Please design the upright shaft that turns a mower's cutter at 2,270 rpm. Zero is the lower face of its lower bearing, up is positive.

Two sealed bearings, 25 x 52 x 15, sit at 0 to 15 and 53 to 68. The cutter's hub fills -26.5 to 0, and the clutch's hub 68 to 110. Both have 25 mm bores with 8 mm keyways; the keys are 8 x 7, 22 and 32 long. At each end a 5 mm plate and an M10 x 20 screw clamp the hub against the bearing's inner ring, and the plates must not bottom on the shaft.

The clutch slips at 80 N m. The belts pull 1.3 kN sideways at 102. If a blade is lost, the other one pulls 4.9 kN at -29. Wet clippings below. 300 a year.

The lost blade decides the strength. Its 4.9 kN acts 36.5 mm below the lower bearing's middle, so 179 N m bends a 25 mm shaft with 117 MPa. The belts make only about 35 MPa at the upper bearing, and 80 N m of torque 26 MPa in shear. C45 has ample reserve.

It is turned from bar. Between the bearings a 31 mm collar, 38 mm long, gives both inner rings a shoulder. The bearing seats are 25.01 mm for a light press; beyond them the shaft is 24.97, so that the hubs slide on.

The length is 135.5 mm, from -26 to 109.5. Each end stops 0.5 mm short of its hub, so the end plate presses on the hub and not on the shaft. Both ends are tapped M10, 22 mm deep. Two keyways, 4 mm deep, are milled on one side. Zinc plating leaves the seats masked.

The part in OpenSCAD (millimetres):

```openscad
// Spindle, with its lower end on z = 0: the brief's zero is at z = 26. The heights among the constants are above the ground, where the brief's zero is at 136.

$fn = 96;
eps = 0.01;

PITCH = [[3, 0.5], [4, 0.7], [5, 0.8], [6, 1], [8, 1.25], [10, 1.5], [12, 1.75], [16, 2], [20, 2.5]];
BEARING_6205 = [25, 52, 15, 33.6];  // bore, outside, width, inner ring
JOURNAL_6205 = BEARING_6205[0] + 0.01;  // k5
KEY_W = 8;
KEY_H = 7;
KEY_SEAT = 4;
SHAFT = 25;
SHAFT_PLAY = 0.03;
END_SCREW = 10;
END_TAP = 22;
CUT_Z = 105;
HOUSING_Z = 136;
HOUSING_L = 68;
SPINDLE_COLLAR = 31;
BLADE_T = 4;
CARRIER_Z = CUT_Z + BLADE_T + 0.5;
GROOVE_PITCH = 12;
GROOVE_EDGE = 8;
PULLEY_Z = 218;
PULLEY_RECESS = 12;
CUTTER_BELTS = 3;
GROOVES_Z = [for (k = [0 : CUTTER_BELTS]) PULLEY_Z + GROOVE_EDGE + k * GROOVE_PITCH];  // the top one is the generator's
CUTTER_PULLEY_TOP = GROOVES_Z[CUTTER_BELTS - 1] + GROOVE_EDGE;
SPINDLE_Z = CARRIER_Z + 0.5;
SPINDLE_L = CUTTER_PULLEY_TOP - PULLEY_RECESS - 0.5 - SPINDLE_Z;
SPINDLE_KEYS = [[123, 22], [226, 32]];  // height and length
SPINDLE_CHAMFER = 1;

// What a blind tapped hole takes away below z = 0: thread, run-out and drill point.
module tapped(d, depth) {
    pitch = lookup(d, PITCH);
    core = (d - pitch) / 2;
    drilled = depth + 3 * pitch;
    rotate_extrude()
        polygon([
            [0, eps], [0, -drilled - core * tan(20)], [core, -drilled],
            [core, -depth], [d / 2, -depth], [d / 2, eps]
        ]);
}

// A keyway on the +x side of a shaft along z.
module key_seat(d, z, length, width = KEY_W, depth = KEY_SEAT) {
    translate([d / 2 - depth, 0, z])
        rotate([90, 0, 90])
            linear_extrude(KEY_H)
                hull()
                    for (side = [-1, 1])
                        translate([0, side * (length - width) / 2])
                            circle(d = width);
}

// A cylinder on z = 0 with both ends chamfered.
module chamfered_shaft(r, length, c) {
    rotate_extrude()
        polygon([
            [0, 0], [r - c, 0], [r, c],
            [r, length - c], [r - c, length], [0, length]
        ]);
}

module spindle() {
    width = BEARING_6205[2];
    difference() {
        union() {
            chamfered_shaft((SHAFT - SHAFT_PLAY) / 2, SPINDLE_L, SPINDLE_CHAMFER);
            translate([0, 0, HOUSING_Z + HOUSING_L / 2 - SPINDLE_Z]) {
                cylinder(d = JOURNAL_6205, h = HOUSING_L, center = true);
                cylinder(d = SPINDLE_COLLAR, h = HOUSING_L - 2 * width, center = true);
            }
        }
        for (key = SPINDLE_KEYS)
            key_seat(SHAFT, key[0] - SPINDLE_Z, key[1]);
        translate([0, 0, SPINDLE_L])
            tapped(END_SCREW, END_TAP);
        rotate([180, 0, 0])
            tapped(END_SCREW, END_TAP);
    }
}

spindle();
```
